A cover is needed for the back of a robot's forearm, next to the elbow. One shape should serve both arms; 40 a year, without moulds.

- Datum: the elbow axis (x), with y back and z up the straight arm.
- It moves with the forearm, which bends forwards from 0 to 120°.
- Front half: meets it at y = 0. The next cover starts at z = -75.
- Forearm frame: M3 threads in a rear face at y = 32, x = ±7, z = -56. The frame also fills y = ±19 beside the joint, out to x = 35. The arm's cable runs down its outer face at y = 0, out to x = 39.4.
- Upper arm's cover: ends in a round recess of 37 mm radius about the axis, and behind that in a level edge at z = 0.4.
- Elbow drive: its tail reaches x = -39 at 24.5 mm radius. A 2.8 mm cable runs beside it, from x = -28 near the rim to x = -42 at the axis, and must not be rubbed.
- Round caps, 53.6 mm across, close the joint on both sides and are carried by this cover.

I print it in PA12 with a 2.5 mm wall, because no mould is allowed for and the shape curves two ways.

Two cheeks reach up round the elbow. Their rims have a radius of 36.4 mm, which leaves 0.6 mm to the upper arm's recess at any bend. The cable stands further out near the axis than at the rim, so the cheeks are cones: 39.5 mm from the middle at 27 mm radius, and 33.2 mm at the rim. This cover's cheek lies over the cable only while the arm is nearly straight: within the first 10° of bend the cable passes under the front half, which has the same cones. The cheeks stay slim outside.

A 54 mm hole in the cheeks takes the caps with a 0.2 mm glue line. The cheeks are cut away where the forearm's frame lies. They are thin enough to spring over the cable when the cover is pulled off backwards.

Two posts reach the frame's threads and two more hold the front half, all screwed from behind.

The back edge lies low, at z = -25, to spare fingers. The gap to the upper arm's cover, wide open on a bent arm, closes as the arm straightens, and the drive's rated 16 N m presses there, 41 mm from the axis, with 390 N. An edge at z = -9 would leave 9.4 mm and could crush a finger; this one leaves 25.4 mm, and a finger needs 25 mm.

The model, in build123d:

```python
"""Back forearm shell."""

import math
from collections import namedtuple
from functools import cache
from build123d import *

FOREARM = 268
FOREARM_SKIN = ((45, -42, 42, -41, 41, 3.1), (-5, -42, 42, -41, 41, 3.1), (-45, -42, 42, -42, 43, 2.4), (-78, -41, 41, -41, 41, 2), (-105, -39, 39, -40, 40, 2), (-150, -35, 35, -36, 36, 2.05),
                (-200, -32, 32, -33, 33, 2.3), (-250, -30, 30, -31, 31, 2.6), (-295, -30, 30, -31, 31, 2.6))
WALL = 2.5  # of the limbs' shells
SEAM = 0.6
FAR = 500  # beyond any link
X, Y, Z = Vector(1, 0, 0), Vector(0, 1, 0), Vector(0, 0, 1)
FRONT_VIEW = Plane(origin=(0, 0, 0), x_dir=X, z_dir=-Y)  # outlines in x and z
SIDE_VIEW = Plane.YZ  # outlines in y and z


def even(rows, count):
    """Rows at even steps, on curves that pass through the given ones and never overshoot them."""
    steps = [math.hypot(b[0] - a[0], max(abs(v - u) for u, v in zip(a[1:5], b[1:5]))) for a, b in zip(rows, rows[1:])]
    rates = [[(v - u) / h for u, v in zip(a, b)] for a, b, h in zip(rows, rows[1:], steps)]
    slopes = [rates[0], *([2 * p * q / (p + q) if p * q > 0 else 0 for p, q in zip(a, b)] for a, b in zip(rates, rates[1:])), rates[-1]]
    out = []
    for i in range(count):
        s, k = i * sum(steps) / (count - 1), 0
        while k < len(steps) - 1 and s > steps[k]:
            s, k = s - steps[k], k + 1
        t, h = s / steps[k], steps[k]
        out.append([(1 + 2 * t) * (1 - t) ** 2 * a + t * (1 - t) ** 2 * h * p + t * t * (3 - 2 * t) * b + t * t * (t - 1) * h * q
                    for a, b, p, q in zip(rows[k], rows[k + 1], slopes[k], slopes[k + 1])])
    return out


def round_row(row, count, start):
    """Points round one row; start is the first one's angle from the middle of the back."""
    z, x0, x1, y0, y1, n = row
    turns = [2 * math.pi * k / count + math.radians(start) for k in range(count)]
    full = [(abs(math.sin(t)) ** n + abs(math.cos(t)) ** n) ** (-1 / n) for t in turns]
    return [Vector((x0 + x1 + (x1 - x0) * r * math.sin(t)) / 2, (y0 + y1 + (y1 - y0) * r * math.cos(t)) / 2, z) for t, r in zip(turns, full)]


@cache
def skin(rows, under=0.0, start=30, around=24):
    """The smooth solid through rows, or the one that lies so far under its surface."""
    rings = [round_row(row, around, start) for row in even(rows, min(2 * len(rows), 20))]
    wires = []
    for i, ring in enumerate(rings):
        before, after = rings[max(i - 1, 0)], rings[min(i + 1, len(rings) - 1)]
        inward = [(ring[(k + 1) % around] - ring[k - 1]).cross(after[k] - before[k]).normalized() for k in range(around)]
        depth = under if rows[-1][0] > rows[0][0] else -under
        points = [p + n * depth for p, n in zip(ring, inward)]
        if i in (0, len(rings) - 1):
            level = sum(p.Z for p in points) / around
            points = [Vector(p.X, p.Y, level) for p in points]
        wires.append(Wire([Edge.make_spline(points, periodic=True, parameters=list(range(around + 1)))]))
    return Solid.make_loft(wires)


def rounded(*corners):
    """A polygon through corners (u, v) or (u, v, radius)."""
    ends = []
    for a, b, c in zip(corners[-1:] + corners[:-1], corners, corners[1:] + corners[:1]):
        tip, r = Vector(*b[:2]), b[2] if len(b) > 2 else 0
        back, on = (Vector(*a[:2]) - tip).normalized(), (Vector(*c[:2]) - tip).normalized()
        half = math.radians(back.get_angle(on)) / 2
        leg = r / math.tan(half)
        ends.append((tip + back * leg, r and tip + (back + on).normalized() * (r / math.sin(half) - r), tip + on * leg))
    edges = []
    for (first, middle, last), following in zip(ends, ends[1:] + ends[:1]):
        if isinstance(middle, Vector):
            edges.append(Edge.make_three_point_arc(first, middle, last))
        if (following[0] - last).length > 1e-6:
            edges.append(Edge.make_line(last, following[0]))
    return Face(Wire(edges))


def oblong(u0, u1, v0, v1, r=0):
    return rounded((u0, v0, r), (u1, v0, r), (u1, v1, r), (u0, v1, r))


def disc(u, v, r):
    return Pos(u, v) * Face(Wire.make_circle(r))


def slab(view, face, low=-FAR, high=FAR):
    """An outline of one view, drawn out from low to high along the axis that the view hides."""
    way = Y if view is FRONT_VIEW else view.z_dir
    return Solid.extrude(Pos(way * low) * (view * face), way * (high - low))


def block(x=(-FAR, FAR), y=(-FAR, FAR), z=(-FAR, FAR)):
    return Solid.make_box(x[1] - x[0], y[1] - y[0], z[1] - z[0], Plane(origin=(x[0], y[0], z[0])))


def rod(at, along, d, length):
    return Solid.make_cylinder(d / 2, length, Plane(origin=at, z_dir=along))


def seat(at, z, x=None):
    """A place whose z axis points along z."""
    return Location(Plane(origin=at, z_dir=z, x_dir=x or (Y if abs(Vector(z).X) > 0.9 else X)))


def circle_of(d, count, first=0):
    return [Vector(d / 2, 0, 0).rotate(Axis.Z, first + 360 * k / count) for k in range(count)]


CLEARANCE = {2: 2.4, 2.5: 2.9, 3: 3.4, 4: 4.5, 5: 5.5, 6: 6.6}
TAPPING_L = 13
PILOT = 2.3
Core = namedtuple("Core", "name tube liner bore front rear shoulder rotor_bearing tube_bearing washer clip land brake_hub rings board_bore cable_hole")
NARROW = Core("", tube=8, liner=(6.4, 6.9), bore=9, front=(14, 13), rear=(14.5, 13.5), shoulder=16.4, rotor_bearing=(15, 21, 4), tube_bearing=(8, 12, 3.5),
              washer=(17.6, 20.8, 0.25, 3), clip=(1, 13.4, 1.1, 2.1, 3.5), land=1, brake_hub=17.2, rings=(19, 13), board_bore=9.5, cable_hole=26)
WIDE = Core("Leg", tube=15, liner=(13.4, 13.9), bore=16, front=(22, 20.5), rear=(24.5, 23.5), shoulder=26.6, rotor_bearing=(25, 32, 4), tube_bearing=(15, 21, 4),
            washer=(28.4, 31.8, 0.25, 4), clip=(1.2, 21, 1.3, 2.8, 4.2), land=1.8, brake_hub=27.6, rings=(29, 21.2), board_bore=16.5, cable_hole=48)
SEAT_PLAY = 0.02  # the ball bearings' outer rings slide in, and all but the rear rotor bearing's are bonded
WAVE_ROOM = 0.6  # the wave washer's fitted height, of 1.5 free
LIP = 0.6
BRAKE_L, BOARD_T = 8.5, 1.6
SOCKET_ROOM = 1
Connector = namedtuple("Connector", "name kind socket nose grip")
LEG_BUS, SMALL_PLUG, ARM_PLUG = (Connector(name, f"Molex Pico-Lock 2.00 header with latching crimp housing, {poles} poles of 5 A", (7.7, 2 * poles + 4, 2), (6, 2 * poles + 1.6, 1.2), (2, 2 * poles + 1.6, 1.8))
                                 for name, poles in (("Leg bus", 2), ("Small driver", 4), ("Arm driver", 6)))
OUTWARD = 180


class Module:
    """The sizes of one joint module."""

    def __init__(self, name, **sizes):
        self.name = name
        self.core, self.bearing, self.standoff, self.reducer_l = [sizes[key] for key in ("core", "bearing", "standoff", "reducer_l")]
        self.teeth_w, self.motor, self.tie, self.headroom = [sizes[key] for key in ("teeth_w", "motor", "tie", "headroom")]
        self.pcd, self.bolt, self.bolts, self.brake_d = [sizes[key] for key in ("pcd", "bolt", "bolts", "brake_d")]
        self.hub_pcd, self.hub_bolts, self.board_pcd, self.sockets = [sizes[key] for key in ("hub_pcd", "hub_bolts", "board_pcd", "sockets")]
        self.bearing_z = 4
        self.bearing_end = self.bearing_z + self.bearing[2]
        self.reducer_z = self.bearing_end + self.standoff
        self.reducer_end = self.reducer_z + self.reducer_l
        self.ring_z = self.reducer_end - self.teeth_w
        self.input_z = self.reducer_end - self.teeth_w + 0.5
        self.wall_z = self.reducer_end + 0.5
        self.journal_z = self.wall_z + LIP
        self.rotor_seat, self.rotor_width = self.core.rotor_bearing[1] + SEAT_PLAY, self.core.rotor_bearing[2]
        self.groove = (self.input_z - self.core.clip[2], self.input_z)
        self.shaft_z = self.groove[0] - self.core.land
        self.winding_z = self.wall_z + self.rotor_width + 1
        self.stator_d, self.stack, self.winding_l, self.gap_d, self.rotor_bore = self.motor
        self.stack_z = self.winding_z + (self.winding_l - self.stack) / 2
        self.plate_z = self.winding_z + self.winding_l + 1
        self.brake_z = self.plate_z + 3
        self.rear_z = self.brake_z - LIP - WAVE_ROOM - self.rotor_width
        self.back = self.brake_z + 3.5  # the face that sits on its link
        self.shoulder = self.back - self.tie  # the face under the bolts' heads
        self.board_z = self.brake_z + BRAKE_L + 3
        self.shaft_end, self.board_top = self.board_z - 0.7, self.board_z + BOARD_T
        self.length = self.board_top + self.headroom + 1.2
        self.flange_d = self.bearing[0] + 4
        self.seal_d = self.flange_d + 7
        self.bolt_places = circle_of(self.pcd, self.bolts, 180 / self.bolts)
        self.tie_d, self.tie_places = min(self.bolt, 3), circle_of(self.pcd, 2)
        self.hub_places = circle_of(self.hub_pcd, self.hub_bolts, 180 / self.hub_bolts)
        self.dowel_places = circle_of(self.hub_pcd, 2)
        self.board_places = circle_of(self.board_pcd, 2, 90)
        self.slot = self.core.cable_hole if self.core is WIDE else self.sockets[0][0].socket[1] + 2 * SOCKET_ROOM
        self.lead_place = Vector(1.5 - self.brake_d / 2, 0, 0)


SMALL = Module("Small", core=NARROW, od=54, ring_d=51, pcd=45, bolt=2.5, bolts=4, tie=40, nose=40, tail=40, bearing=(20, 36, 8), rollers=27.7, standoff=0, spacer_d=39.2,
               cup=35.6, cup_bore=11, reducer_l=11, teeth_w=4.5, ratio=100, motor=(40, 8, 15, 25.5, 17), brake_d=34, board_pcd=28, board_d=36, headroom=3.2,
               hub_pcd=15, hub_bolt=2.5, hub_bolts=4, dowel=(2.5, 20, 4), spigot=10, wires=(2.4, 1.1), sockets=((SMALL_PLUG, 15.5, 0, OUTWARD),),
               rated=5.4, peak=19, speed=300, motor_nm=0.1, brake_nm=0.15, driver="Small driver", grams=(24, 16, 28, 13, 20, 61, 22, 42, 5))
ARM_T = 6
FOREARM_TWIST_AT = seat((0, 0, 158), Z)
FOREARM_DECK = FOREARM_TWIST_AT.position.Z + SMALL.back - FOREARM
FOREARM_MOUNTS, FOREARM_MOUNT_Y = ((-7, FOREARM_DECK + ARM_T / 2), (7, FOREARM_DECK + ARM_T / 2)), 32
Cover = namedtuple("Cover", "rows mounts mount_y ties parting depth", defaults=[((0, -FAR), (0, FAR)), WALL / 2])
FRONT, BACK = -1, 1
POST_D, SINK_D, MOUNT_FLOOR, TIE_FLOOR = 9, 6.2, 4, 3


def parting_y(cover, z):
    (y0, z0), (y1, z1) = next(pair for pair in zip(cover.parting, cover.parting[1:]) if pair[0][1] <= z <= pair[1][1])
    return y0 + (y1 - y0) * (z - z0) / (z1 - z0)


def other_side(cover, side):
    """All that belongs to the opposite half, and the seam."""
    return slab(SIDE_VIEW, rounded(*[(y + side * SEAM / 2, z) for y, z in cover.parting], (-side * FAR, FAR), (-side * FAR, -FAR)))


def ties_of(cover):
    return [Vector(x, parting_y(cover, z), z) for x, z in cover.ties]


def mounts_of(cover):
    return [Vector(x, cover.mount_y, z) for x, z in cover.mounts]


def screw_ways(cover):
    """Counterbores of a back half."""
    return [rod(p + Y * floor, Y, SINK_D, FAR) for places, floor in ((ties_of(cover), TIE_FLOOR), (mounts_of(cover), MOUNT_FLOOR)) for p in places]


def layer(rows, outer, inner, cuts, start=30):
    """The skin between two depths, less the cuts."""
    with BuildPart() as shell:
        add(skin(rows, outer, start))
        for cut in cuts:
            add(cut, mode=Mode.SUBTRACT)
        add(skin(rows, inner, start), mode=Mode.SUBTRACT)
    return shell.part


def finished(shell, cover, side, cuts=(), extra=()):
    """A half shell with its posts, screw holes and seam lines."""
    places = ties_of(cover) + (mounts_of(cover) if side == BACK else [])
    with BuildPart() as half:
        add(shell)
        add([post & skin(cover.rows, cover.depth) for post in [rod(p, Y * side, POST_D, FAR) for p in places] + list(extra)])
        if side == BACK:
            add(screw_ways(cover) + [rod(p - Y, Y, CLEARANCE[3], MOUNT_FLOOR + 2) for p in places], mode=Mode.SUBTRACT)
        else:
            add([rod(p + Y, -Y, PILOT, TAPPING_L - TIE_FLOOR + 2) for p in places], mode=Mode.SUBTRACT)
        for cut in cuts:
            add(cut, mode=Mode.SUBTRACT)
    return half.part


def above(z):
    return block(z=(z, FAR))


def below(z):
    return block(z=(-FAR, z))


def across(y, z, r, low=-FAR, high=FAR):
    """A round cut along x."""
    return slab(SIDE_VIEW, disc(y, z, r), low, high)


FOREARM_COVER = Cover(FOREARM_SKIN, FOREARM_MOUNTS, FOREARM_MOUNT_Y, ((-33, -64), (33, -64)))
ELBOW_R = 37
ELBOW_DISC_R = 27
CHEEK_INSIDE = ((39.5, ELBOW_DISC_R), (33.2, ELBOW_R - 0.6))  # x and radius: a cone, so that the harness clears the cheeks of both halves, this one's while the arm is nearly straight and the front one's beyond
FOREARM_SEAM = -75
side = BACK

top = above(-0.4) - across(0, 0, ELBOW_R - 0.6)
crease = slab(FRONT_VIEW, oblong(-31.5, 31.5, -25, 100, 12 if side == FRONT else 6))  # behind, it leaves a finger 25 mm under the upper arm's cover
(x0, r0), (x1, r1) = CHEEK_INSIDE
turned = lambda *corners: Solid.revolve(rounded(*corners), 360, Axis.X)
over_link = block((-40, 40), (-20, 20), (-FAR, 0))  # room for the forearm's link at +x and the harness on its outer face; cut on both sides alike
room = turned((-x0 - 1.3, 0), (x0 + 1.3, 0), (x0 + 1.3, r0 - 2), (x1 - 0.7, r1 + 1), (0.7 - x1, r1 + 1), (-x0 - 1.3, r0 - 2)) & above(-20)
cheeks = [turned((s * (x0 - 0.3), r0 - 0.5), (s * (x0 + 3.4), r0 - 0.5), (s * (x1 + 2.8), r1), (s * (x1 - 0.5), r1)) - over_link - other_side(FOREARM_COVER, side) for s in (1, -1)]
with BuildPart() as shell:
    add(finished(layer(FOREARM_SKIN, 0, WALL, [other_side(FOREARM_COVER, side), below(FOREARM_SEAM + SEAM / 2)]), FOREARM_COVER, side, [crease]))
    add(cheeks)
    for cut in (top, room, across(0, 0, ELBOW_DISC_R)):
        add(cut, mode=Mode.SUBTRACT)

result = shell.part
```
